Behind the connector panel of a palletizing robot's base, three 400 V and signal connectors and a battery board need shelter from dust and damp. Measure from the middle connector's centre on the panel's rear face. The connectors' rears, each 34 × 83 mm and 17 mm deep, sit at x = −74, 0 and 74. The board, 70 × 84 mm on four 10 mm M3 standoffs (60 × 74 mm apart), sits at x = 144 behind a 64 × 84 mm hatch. Its cell is changed with the power on, so a hand there mustn't reach live contacts, yet one lead joins both areas.

The panel has 5.5 mm holes at (−37, ±51), (37, ±51) and (189.5, ±40), and the joint's seal is 1.6 mm thick when closed. Eleven lines leave rearwards through a bought grommet made for a 74 mm hole in an 8 mm wall. The whole passes a window from x = −107 to 225, 118 mm high; hose nuts begin at x = 198, and 140 mm is free behind. 400 a year.

The live contacts and the cell need separate rooms under one seal, so I cast both in one A356 box. A sand casting gives the two depths and the partition without welds that could leak, and at 400 a year it needs only a pattern and one core.

- The connector room is 190 × 90 mm and 108 mm deep, so that stiff power cables can turn toward the grommet.
- The cell room is only 50 mm deep, which keeps the board within reach of the hatch. The outside steps down with it.
- An 11 mm partition keeps fingers out. A 10 mm wide slot lets the battery lead through.
- The rim is 300 × 114 mm, which leaves 2 mm above and below in the window. Its long sides are 12 mm wide and its end by the cell 14 mm, enough for six M5 threads 12 mm deep with sealing face on both sides of each.
- Both backs are 8 mm thick, which the grommet requires of the deeper one.

Only the rim, the grommet's bore and the screw holes are machined. The four 3.4 mm holes for the standoffs' screws run right through the cell room's back, and dry screws would leave four paths for damp. I therefore bed their heads in neutral-cure silicone sealant, which doesn't attack aluminium, when the standoffs are fitted. A screw that is taken out later needs fresh sealant.

The part in build123d (millimetres):

```python
"""Terminal box. The origin is the middle of the rim, at x = 46 and 1.6 behind the panel's rear face; Z points rearwards, away from the panel."""

import math
from dataclasses import dataclass
from functools import cache
from build123d import *

STOCK = 3
DRAFT = 1.5
LEAD = 1
BREAK_OUT = 0.5
PITCH = {3: 0.5, 4: 0.7, 5: 0.8, 6: 1, 8: 1.25, 10: 1.5, 12: 1.75, 16: 2}
CLEARANCE = {3: 3.4, 4: 4.5, 5: 5.5, 6: 6.6, 8: 9, 10: 11, 12: 13.5, 16: 17.5}
COUNTERBORE = {4: 8, 5: 9.5, 6: 11, 8: 14.5, 10: 18, 12: 20, 16: 26}


def polar(radius, angle, about=(0, 0)):
    return about[0] + radius * math.cos(math.radians(angle)), about[1] + radius * math.sin(math.radians(angle))


def grid(length, width):
    return [(a * length / 2, b * width / 2) for a, b in ((1, 1), (-1, 1), (-1, -1), (1, -1))]


def up(z, at=(0, 0)):
    return Plane((*at, z), (1, 0, 0), (0, 0, 1))


def down(z, at=(0, 0)):
    return Plane((*at, z), (1, 0, 0), (0, 0, -1))


def turned(profile):
    """A solid of revolution about Z from (radius, z) points."""
    return Solid.revolve(Face(Wire.make_polygon([(r, 0, z) for r, z in profile])), 360, Axis.Z)


def belt(circles, inset=0.0, plane=Plane.XY):
    """A closed outline of tangents and arcs round circles (x, y, r), anticlockwise. r < 0 is a hollow, r = 0 a sharp corner."""
    circles = [(x, y, r - inset if r else 0) for x, y, r in circles]
    spot = lambda circle, heading: plane.from_local_coords((*polar(circle[2], heading - 90, circle), 0))
    if len(circles) == 1:
        return Wire.make_circle(circles[0][2], Plane(plane.from_local_coords((*circles[0][:2], 0)), plane.x_dir, plane.z_dir))
    pairs = list(zip(circles, circles[1:] + circles[:1]))
    headings = [math.degrees(math.atan2(b[1] - a[1], b[0] - a[0]) - math.asin(max(-1, min(1, round((b[2] - a[2]) / math.dist(a[:2], b[:2]), 12))))) for a, b in pairs]
    edges = []
    for k, (a, b) in enumerate(pairs):
        come, go = headings[k - 1], headings[k]
        if a[2]:
            sweep = (go - come) % 360 if a[2] > 0 else -((come - go) % 360)
            edges.append(Edge.make_three_point_arc(spot(a, come), spot(a, come + sweep / 2), spot(a, go)))
        if (spot(a, go) - spot(b, go)).length > 1e-4:
            edges.append(Edge.make_line(spot(a, go), spot(b, go)))
    return Wire(edges)


def corners(points):
    """The circles of an anticlockwise polygon whose corners (x, y, r) are rounded."""
    circles = []
    for a, (x, y, r), c in zip(points[-1:] + points, points, points[1:] + points[:1]):
        come, go = math.atan2(y - a[1], x - a[0]), math.atan2(c[1] - y, c[0] - x)
        turn = (go - come + math.pi) % math.tau - math.pi
        r = math.copysign(r, turn)
        circles.append((*polar(r / math.cos(turn / 2), math.degrees(come + turn / 2) + 90, (x, y)), r))
    return circles


def oblong(x0, x1, y0, y1, r):
    return corners([(x0, y0, r), (x1, y0, r), (x1, y1, r), (x0, y1, r)])


def slab(circles, z0, z1, parting, low=0, high=0, draft=DRAFT):
    """A cast body from z0 to z1, widest nearest the parting, with its low and high rims rounded."""
    widest = min(max(parting, z0), z1)
    solid = Solid.make_loft([belt(circles, abs(z - widest) * math.tan(math.radians(draft)), up(z)) for z in sorted({z0, widest, z1})], ruled=True)
    for radius, end in ((low, 0), (high, -1)):
        if radius:
            solid = solid.fillet(radius, solid.faces().sort_by(Axis.Z)[end].edges())
    return solid


def prism(circles, plane, height):
    return Solid.extrude(Face(belt(circles, plane=plane)), plane.z_dir * height)


@dataclass
class Holes:
    """Holes at points of a face, whose normal points out of the metal."""
    plane: Plane
    points: list
    drill: float
    depth: float
    through: bool = True
    thread: float = 0
    pitch: float = 0
    thread_depth: float = 0
    sink: float = 0  # diameter of the counterbore or countersink
    sink_depth: float = 0  # 0: a countersink of 90 degrees
    reamed: bool = False

    def places(self, lift=0.0):
        """Where the screw heads bear."""
        return [self.plane.location * Pos(x, y, lift - self.sink_depth) for x, y in self.points]

    def mouth(self):
        return max(self.sink, self.drill, self.thread)

    def threads(self):
        return [{"male": False, "d": self.thread, "pitch": self.pitch, "from": list(a.position), "to": list(b.position)}
                for a, b in zip(self.places(), self.places(self.sink_depth - self.thread_depth))]

    def solids(self):
        r, mouth = self.drill / 2, (self.thread or self.drill) / 2
        profile = [(0, 0), (mouth, 0)]
        if self.sink:
            profile[1:] = [(self.sink / 2, 0), *([(self.sink / 2, -self.sink_depth), (mouth, -self.sink_depth)] if self.sink_depth else [(mouth, mouth - self.sink / 2)])]
        if 0 < self.thread_depth < self.depth:
            profile += [(mouth, -self.thread_depth), (r, -self.thread_depth)]
        profile += [(profile[-1][0], -self.depth), (0, -self.depth - (0 if self.through else r * math.tan(math.radians(20))))]
        return [at * turned(profile) for at in self.places(self.sink_depth)]


def tapped(plane, points, size, depth, through=False):
    return Holes(plane, points, round(size - PITCH[size] + 0.01, 1), depth + (0 if through else 3 * PITCH[size]), through, size, PITCH[size], depth)


def clear(plane, points, size, depth, sunk=0.0):
    return Holes(plane, points, CLEARANCE[size], depth, sink=COUNTERBORE[size] if sunk else 0, sink_depth=sunk)


@dataclass
class Seat:
    """An H7 bore below a face, with a lead-in; cored is its size as cast."""
    # Above the boring head's 100 it is circled with an end mill and brought to size by the cutter's offset
    plane: Plane
    d: float
    depth: float
    cored: float = 0
    lead: float = LEAD

    def solids(self):
        r = self.d / 2
        mouth = [(r + self.lead, 0), (r, -self.lead)] if self.lead else [(r, 0)]
        return [self.plane.location * turned([(0, 0), *mouth, (r, -self.depth), (0, -self.depth)])]


@dataclass
class Flat:
    """A milled face or slot: the metal above a rounded rectangle of the plane is taken away."""
    plane: Plane
    length: float
    width: float
    corner: float
    stock: float = STOCK
    cored: float = 0

    def solids(self):
        a, b = self.length / 2 - self.corner, self.width / 2 - self.corner
        return [prism([(x, y, self.corner) for x, y in dict.fromkeys(grid(2 * a, 2 * b))], self.plane, self.stock + 1)]


def cut(*features):
    for feature in features:
        add(feature.solids(), mode=Mode.SUBTRACT)


GRIP_BORE = 74
SOCKET_MIDDLE = -59
TERMINAL_AT, TERMINAL_HALF, TERMINAL_WALL = (-13, 0), (150, 57), 8
TERMINAL_POINTS = [(x, side * y) for x, y in ((-83, 51), (-9, 51), (143.5, 40)) for side in (-1, 1)]
SOCKET_ROOM, CELL_ROOM, ROOM_HALF, LEAD_SLOT = (SOCKET_MIDDLE - TERMINAL_AT[0], 95, 108), (98, 38, 50), 45, (55, 14, 34)  # middle, half length, depth
GASKET_THICK = 2
BOX_GASKET = (2 * TERMINAL_HALF[0], 2 * TERMINAL_HALF[1], GASKET_THICK, 12)
# The standoffs' screws pass right through the cell room's back, so their heads are bedded in sealant
TERMINAL_RIM, STANDOFF_HOLES = Flat(down(0), BOX_GASKET[0] + 8, BOX_GASKET[1] + 8, 4), clear(up(CELL_ROOM[2] + TERMINAL_WALL, (CELL_ROOM[0], 0)), grid(60, 74), 3, TERMINAL_WALL)
TERMINAL_CUTS = [tapped(down(0), TERMINAL_POINTS, 5, 12), Seat(up(SOCKET_ROOM[2] + TERMINAL_WALL, (SOCKET_ROOM[0], 0)), GRIP_BORE, TERMINAL_WALL + BREAK_OUT)]


@cache
def terminal_box_skin():
    (long, wide), (middle, half, deep) = TERMINAL_HALF, SOCKET_ROOM
    with BuildPart() as box:
        add(slab(oblong(-long, long, -wide, wide, 12), -STOCK, deep + TERMINAL_WALL, 0, high=6))
        add(slab(oblong(middle + half + TERMINAL_WALL, 2 * long, -2 * wide, 2 * wide, 12), CELL_ROOM[2] + TERMINAL_WALL, 2 * deep, 0, low=5, draft=-DRAFT), mode=Mode.SUBTRACT)
    return box.part


@cache
def terminal_box_room():
    with BuildPart() as room:
        for middle, half, deep in (SOCKET_ROOM, CELL_ROOM):
            add(slab(oblong(middle - half, middle + half, -ROOM_HALF, ROOM_HALF, 7), -10, deep, 0, high=3))
        middle, half, deep = LEAD_SLOT
        add(slab(oblong(middle - half, middle + half, -5, 5, 3), -10, deep, 0))
    return room.part


with BuildPart() as box:
    add(terminal_box_skin())
    add(terminal_box_room(), mode=Mode.SUBTRACT)
    cut(TERMINAL_RIM, *TERMINAL_CUTS, STANDOFF_HOLES)

result = box.part
```
